- One half of a still arch over a rolling wheel, 50 mm across and 38 mm wide, in a pet toy. It takes the tail's cord and frames the push button.
- Datum: wheel centre, z outward along the axle, y up, mm.
- Other half: meets this one at z = 0, joined by a 2 x 10 steel pin at y 28.3, half its length in each.
- Tail: a doubled 1.3 cord is looped on above the crown, at z = 0. It must swivel, and pets tug it with 50 N. The top may reach y 45.
- Light ring: bore 26, floor at z 18.5. Two hooks 7 wide catch outward at z 23.45; their arms' faces are at y ±8.7, with 0.6 barbs.
- Soft button cap: 20.6 across, rim seat at z 24.7, neck 18.7. Its flange, 1.5 thick, lies on a board at z 20.8 and needs clamping.
- The toy can fall on this side and must push itself up again.
- Visible, handled and chewed. 200,000 a year.

The tug decides the layout. This half carries the whole eyelet, on a tongue that crosses the seam, so the cord can't pry it open there. The pin passes part of the tug to the other half. The eyelet is 9.2 mm across with a 4 mm hole, 2.8 mm thick, with edges rounded to 1.1 mm for the cord. Its two sides have 12.4 mm² together, so 50 N gives 4 MPa.

ABS, injection moulded along the axle, gives a tough skin. The band is about 14 mm wide and 1.4 mm thick at the crown, stiffened by three ribs that stay at least 1.2 mm off the wheel. A boss takes the pin in a 1.95 mm hole.

The cheek is about 31 mm across, and its teeth give it purchase on the floor after a fall. A skirt fits the light ring's bore, and four feet pass a squeeze to its floor. Forked lugs take the hooks and clock the half. A ridge at z 22.1 squeezes the cap's flange by 0.2 mm.

The model, in FreeCAD:

```python
"""Button yoke. The half on the button's side carries the whole eyelet, on a tongue of its skin that reaches across the seam."""

import math
import FreeCAD as App
import Part
from FreeCAD import Vector

draft = 1
rib_draft = 0.6
rib = 1.0
lead_in = 0.3
play = 0.05
wheel_d = 50
trunnion_z = 17.4
light_inner_d = 26
light_floor = 1.1
hook_w = 7
hook_t = 1.1
hook_y = 8.7
hook_barb = 0.6
hook_catch_z = 23.45
yoke_rows = [(0, 21, 31.6), (5.6, 20.9, 31.2), (11.2, 20.6, 29.7), (16.2, 20, 27), (20, 18.8, 23.3), (22.6, 16.5, 19.1), (24.4, 13.6, 14.7), (25.7, 10.2, 10.3), (26.6, 6.6, 5.8)]
yoke_inside = 0.955
yoke_edge_r = 0.6
cheek_d = 31.8
cheek_flare = 27
band_neck_w = 14.6
band_top_w = 14
band_top_y = 33
band_blend = 20
band_rib_end_z = 21.05
cheek_teeth = 13
cheek_tooth_pitch = 20
cheek_tooth_w = 1.8
cheek_tooth_drop = 0.35
band_rib_x = 5.2
band_rib_r = 26.5
band_rib_gap = 0.2
band_rib_blend = 6
crown_pin_len = 10
crown_pin_y = 28.3
crown_hole_d = 1.95
crown_boss_d = 4
crown_boss_len = 16
skirt_z = 19.6
skirt_feet = 4
skirt_foot_w = 4
ledge_d = 18.8
ledge_z = 23.6
ledge_t = 1.1
ridge_z = 22.1
eyelet_y = 34
eyelet_d = 9.2
eyelet_hole_d = 4
eyelet_t = 2.8
eyelet_edge_r = 1.1
cap_d = 20.6
cap_dome_r = 27.8
light_floor_z = trunnion_z + light_floor
cap_seat_z = ledge_z + ledge_t
skirt_r = light_inner_d / 2 - 2 * play
hook_slot_w = hook_w + 4 * play
lug_z = hook_catch_z - play


def polar(r, angle):
    return Vector(r * math.cos(math.radians(angle)), r * math.sin(math.radians(angle)), 0)


def lean(height, angle=draft):
    """What the draft takes off over a height."""
    return height * math.tan(math.radians(angle))


def drafted(outline, start, end, angle=draft):
    """An outline at height start, which narrows by the draft toward height end."""
    wide = outline(0)
    wide.translate(Vector(0, 0, start))
    narrow = outline(lean(abs(end - start), angle))
    narrow.translate(Vector(0, 0, end))
    return Part.makeLoft([wide, narrow], True, True)


def revolved(points):
    """A profile of radii and heights, turned about the Z axis."""
    wire = Part.makePolygon([Vector(r, 0, z) for r, z in points + points[:1]])
    return Part.Face(wire).revolve(Vector(0, 0, 0), Vector(0, 0, 1), 360)


def yoke_body(size=1.0):
    """The egg-shaped body that the yoke's skin lies on; a smaller size gives the skin's inside."""
    sections = []
    for z, half, top in [(-z, half, top) for z, half, top in yoke_rows[3:0:-1]] + yoke_rows:
        centre = Vector(0, size * (top - half) / 2, size * z)
        across = Vector(size * half, 0, 0)
        along = Vector(0, size * (top + half) / 2, 0)
        # The major axis comes first
        if top > half:
            ellipse = Part.Ellipse(centre - along, centre + across, centre)
        else:
            ellipse = Part.Ellipse(centre + across, centre + along, centre)
        sections.append(Part.Wire(ellipse.toShape()))
    return Part.makeLoft(sections, True, False, False, 8)


def tangent_arc(start, tangent, end, inset):
    """Three points of the arc that leaves start along the tangent, moved to the left by the inset, and the tangent at its end."""
    length = (end - start).Length
    chord = (end - start).normalize()
    toward = (tangent + chord).normalize()
    middle = start + toward * (length / 2 / toward.dot(chord))
    end_tangent = chord * (2 * tangent.dot(chord)) - tangent
    points = [p + Vector(-t.y, t.x, 0) * inset for p, t in ((start, tangent), (middle, chord), (end, end_tangent))]
    return points, end_tangent


def yoke_outline(inset):
    """Band and toothed cheek as seen along the axle."""
    tip = cheek_d / 2
    half = math.degrees(cheek_tooth_w / cheek_d)
    flanks = [half - 90]
    for k in range(1, cheek_teeth // 2 + 1):
        for flank in (-half, half):
            flanks.append(k * cheek_tooth_pitch + flank - 90)
    side = []
    point, tangent = Vector(0, -tip, 0), Vector(1, 0, 0)
    for angle in flanks:
        end = polar(tip - cheek_tooth_drop, angle)
        arc, tangent = tangent_arc(point, tangent, end, inset)
        side.append(arc)
        point = end
    # From the last tooth into the flare
    angle = math.degrees(math.atan2(tangent.y, tangent.x)) % 360
    flare = 90 + cheek_flare
    foot = point + polar(2 * cheek_tooth_w * math.sin(math.radians((angle - flare) / 2)), (angle + flare) / 2)
    arc, tangent = tangent_arc(point, tangent, foot, inset)
    side.append(arc)
    # From the flare into the band
    neck = Vector(band_neck_w / 2, foot.y + (foot.x - band_neck_w / 2) / math.tan(math.radians(cheek_flare)), 0)
    rise = (Vector(band_top_w / 2, band_top_y, 0) - neck).normalize()
    reach = band_blend * math.tan(tangent.getAngle(rise) / 2)
    blend, tangent = tangent_arc(neck - tangent * reach, tangent, neck + rise * reach, inset)
    corner = blend[2] + rise * ((band_top_y - inset - blend[2].y) / rise.y)
    side += [[arc[2], blend[0]], blend, [blend[2], corner]]

    def flip(p):
        return Vector(-p.x, p.y, p.z)

    first = side.pop(0)
    pieces = [[flip(first[2]), first[0], first[2]]] + side + [[corner, flip(corner)]]
    pieces += [[flip(p) for p in reversed(piece)] for piece in reversed(side)]
    return Part.Wire([Part.Arc(*p).toShape() if len(p) == 3 else Part.makeLine(*p) for p in pieces])


def rib_outline(x, y, inset):
    half = rib / 2 + lean(cap_seat_z, rib_draft) - inset
    low, high = y + inset, y + band_top_y - inset
    return Part.makePolygon([Vector(x - half, low, 0), Vector(x + half, low, 0), Vector(x + half, high, 0), Vector(x - half, high, 0), Vector(x - half, low, 0)])


def boss_outline(inset):
    r = crown_boss_d / 2 + lean(crown_boss_len) - inset
    far = crown_pin_y + band_top_w
    left, right = Vector(-r, crown_pin_y, 0), Vector(r, crown_pin_y, 0)
    return Part.Wire([
        Part.Arc(left, Vector(0, crown_pin_y - r, 0), right).toShape(),
        Part.makeLine(right, Vector(r, far, 0)),
        Part.makeLine(Vector(r, far, 0), Vector(-r, far, 0)),
        Part.makeLine(Vector(-r, far, 0), left),
    ])


def cap_seat():
    """The recess of a cap and the opening under it."""
    return revolved([(0, ledge_z), (ledge_d / 2, ledge_z), (ledge_d / 2, cap_seat_z - lead_in), (ledge_d / 2 + lead_in, cap_seat_z), (cap_d / 2 + play, cap_seat_z),
                     (cap_d / 2 + 2 * play, cap_dome_r), (0, cap_dome_r)])


def skirt_feet_body():
    """The feet under the skirt, narrowed by the draft toward their ends."""
    foot_z = light_floor_z + 2 * play
    inset = lean(skirt_z - foot_z)
    ring = revolved([(skirt_r - rib, skirt_z), (skirt_r, skirt_z), (skirt_r - inset, foot_z), (skirt_r - rib + inset, foot_z)])
    x, w = -cheek_d / 2, skirt_foot_w / 2
    profile = Part.makePolygon([Vector(x, -w, skirt_z), Vector(x, w, skirt_z), Vector(x, w - inset, foot_z), Vector(x, inset - w, foot_z), Vector(x, -w, skirt_z)])
    bar = Part.Face(profile).extrude(Vector(cheek_d, 0, 0))
    # Each bar crosses the ring twice
    bars = [bar.rotated(Vector(0, 0, 0), Vector(0, 0, 1), (180 + 360 * k) / skirt_feet) for k in range(skirt_feet // 2)]
    return ring.common(bars[0].fuse(bars[1:]))


def yoke_half():
    """What both halves share. The seam lies at Z = 0."""
    # Set-back ribs under the band's edges, and one between them; they gape at the seam, so that the skin closes
    ribs = []
    for x, y in ((band_rib_x, skirt_r - 2), (0, skirt_r - rib / 2), (-band_rib_x, skirt_r - 2)):
        ribs.append(drafted(lambda inset: rib_outline(x, y, inset), cap_seat_z, band_rib_gap / 2, rib_draft))
    wheel_room = Part.makeCylinder(band_rib_r, 2 * cheek_d, Vector(-cheek_d, 0, 0), Vector(1, 0, 0))
    wheel_room = wheel_room.common(Part.makeBox(2 * cheek_d, 2 * wheel_d, 2 * band_rib_end_z, Vector(-cheek_d, -wheel_d, -band_rib_end_z)))
    corners = [e for e in wheel_room.Edges if abs(e.CenterOfMass.x) < play and abs(e.CenterOfMass.z) > rib]
    wheel_room = wheel_room.makeFillet(band_rib_blend, corners)
    inside = ribs[0].fuse(ribs[1:]).cut(wheel_room)
    # Boss of the crown pin
    boss = drafted(boss_outline, crown_boss_len, 0)
    # Skirt that enters the light ring, and the ledge of the cap
    skirt = revolved([(skirt_r - rib, skirt_z), (skirt_r, skirt_z), (skirt_r + lean(cap_dome_r - skirt_z), cap_dome_r),
                      (ledge_d / 2 - 0.5, cap_dome_r), (ledge_d / 2 - 0.5, ledge_z), (skirt_r - rib - lean(ledge_z - skirt_z), ledge_z)])
    inside = inside.fuse([boss, skirt]).common(yoke_body((1 + yoke_inside) / 2))

    half = drafted(yoke_outline, 0, cap_dome_r, rib_draft).common(yoke_body()).Solids[0]
    # The skin's edge around the cheek; the fillet runs on along the band to the seam
    edges = [e for e in half.Edges if all(play < v.Z < cap_seat_z for v in e.Vertexes)]
    half = half.makeFillet(yoke_edge_r, edges)
    half = half.cut(yoke_body(yoke_inside)).fuse(inside).cut(cap_seat())
    # Feet that take a squeeze of the cheek to the light ring's floor; the light passes between them
    half = half.fuse(skirt_feet_body())
    crown_pin = Vector(0, crown_pin_y, 0)
    half = half.cut(Part.makeCylinder(crown_hole_d / 2, crown_pin_len / 2 + 0.2, crown_pin))
    return half.cut(Part.makeCone(crown_hole_d / 2 + 0.2, crown_hole_d / 2, 0.2, crown_pin))


def seam_body(size):
    """The section of the yoke's body at the seam, extruded to both sides."""
    _, half, top = yoke_rows[0]
    centre = Vector(0, size * (top - half) / 2, -eyelet_t)
    ellipse = Part.Ellipse(centre + Vector(0, size * (top + half) / 2, 0), centre - Vector(size * half, 0, 0), centre)
    return Part.Face(Part.Wire(ellipse.toShape())).extrude(Vector(0, 0, 2 * eyelet_t))


def hook_slots():
    """The ways of the light ring's hooks through the button yoke: a lead-in, the lug's face, and room for the barb above it."""
    y, far = hook_y + play, hook_y + hook_barb + 3 * play
    side = [(y + lead_in, ridge_z), (y, ridge_z + lead_in), (y, lug_z), (far, lug_z), (far, cap_seat_z)]
    points = side + [(-a, z) for a, z in reversed(side)]
    wire = Part.makePolygon([Vector(-hook_slot_w / 2, a, z) for a, z in points + points[:1]])
    return Part.Face(wire).extrude(Vector(hook_slot_w, 0, 0))


r = eyelet_d / 2
low_y = eyelet_y - eyelet_d
z = -eyelet_t / 2
slot = Part.Wire([
    Part.Arc(Vector(r, eyelet_y, z), Vector(0, eyelet_y + r, z), Vector(-r, eyelet_y, z)).toShape(),
    Part.makeLine(Vector(-r, eyelet_y, z), Vector(-r, low_y, z)),
    Part.Arc(Vector(-r, low_y, z), Vector(0, low_y - r, z), Vector(r, low_y, z)).toShape(),
    Part.makeLine(Vector(r, low_y, z), Vector(r, eyelet_y, z)),
])
eyelet = Part.Face(slot).extrude(Vector(0, 0, eyelet_t))
eyelet = eyelet.cut(Part.makeCylinder(eyelet_hole_d / 2, eyelet_t, Vector(0, eyelet_y, z)))
eyelet = eyelet.makeFillet(eyelet_edge_r, [e for e in eyelet.Edges if abs(e.CenterOfMass.z) > eyelet_t / 2 - 0.001])
eyelet = eyelet.cut(seam_body((1 + yoke_inside) / 2))
tongue = Part.makeBox(eyelet_d, 2 * eyelet_d, eyelet_t / 2, Vector(-r, low_y, z))
tongue = tongue.common(seam_body(0.999)).cut(seam_body(yoke_inside + 0.001))
eyelet = eyelet.fuse(tongue)

yoke = yoke_half().fuse(eyelet)
# Ridge that clamps the cap's flange on the board, and forked lugs that the light ring's hooks catch and clock
ridge_h = ledge_z - ridge_z
disc = Part.makeCylinder(ledge_d / 2 + rib, ridge_h, Vector(0, 0, ridge_z))
ring = disc.cut(Part.makeCylinder(ledge_d / 2, ridge_h, Vector(0, 0, ridge_z)))
lug_w = hook_slot_w + 2 * rib
lug = Part.makeBox(lug_w, ledge_d / 2 - hook_y + hook_t + play, ridge_h, Vector(-lug_w / 2, hook_y - hook_t, ridge_z))
lugs = [lug, lug.rotated(Vector(0, 0, 0), Vector(0, 0, 1), 180)]
ridge = ring.fuse(lugs).common(disc).removeSplitter()
yoke = yoke.fuse(ridge).cut(hook_slots())

result = yoke.removeSplitter()
Part.show(result)
```
